The lifting chain of a fork carriage pulls on a lug that sticks out from the carriage's back plate. The lug needs stiffening, above and below.

Datum is the corner where lug and plate meet. The lug is S355, 25 thick, 82 wide at the plate and 108 long. The chain's anchor passes through it 92 from the plate and pulls upward with up to 11 kN. The stiffener's middle plane stands upright on the lug, 9 degrees off square to the plate, and passes about 31 to the side of the anchor. The back plate continues for at least 188 above and below the lug. A 10 mm fillet weld runs all round the lug where it meets the plate.

The anchor is adjusted with an 18 mm spanner on nuts under the lug, so leave room there. The lug is loaded with every lift, over years. 480 a year.

Alone, the lug would bend at its root with 11,000 x 92 / 8,540 = 118 MPa, much for a weld that is loaded at every lift. A rib 10 thick and 80 high on each face brings bending down to about 18 MPa. The twist from the anchor's offset comes on top of that.

I cut the rib by laser from S355, like the lug, and weld it to lug and plate. It is a triangle with its tips cut off: 80 high at the plate and 12 wide at that tip, 100 long on the lug, and 8 high at its outer end. The blunt ends give the welds something to run round, where a sharp tip would melt away. The inner corner is cut off at 45 degrees, 15 along each edge. Left square, it would run 10 into the lug's own weld, and the rib couldn't seat; cut off, it clears that weld by 3.5. The cut costs the root little: bending there rises from 17.4 to 17.8 MPa.

The slope follows the bending moment, which fades toward the anchor. Beside the anchor's axis the rib is only about 10 high, and its face is 26 from the anchor, which clears a spanner's head. The plate is flat and symmetrical through its thickness, so one piece fits all four places.

The part in OpenSCAD (millimetres):

```openscad
// Lug gusset.
// Stands on a chain lug, from the carriage plate to beside the anchor; its inner corner is cut off over the lug's weld

$fn = 96;

LUG_GUSSET_L = 100;
LUG_GUSSET_H = 80;
LUG_GUSSET_T = 10;
LUG_GUSSET_CUT = 15;  // clears the 10 mm weld between lug and plate

module lug_gusset() {
    linear_extrude(LUG_GUSSET_T, center = true)
        polygon([
            [LUG_GUSSET_CUT, 0],
            [LUG_GUSSET_L, 0],
            [LUG_GUSSET_L, 8],
            [12, LUG_GUSSET_H],
            [0, LUG_GUSSET_H],
            [0, LUG_GUSSET_CUT]
        ]);
}

lug_gusset();
```
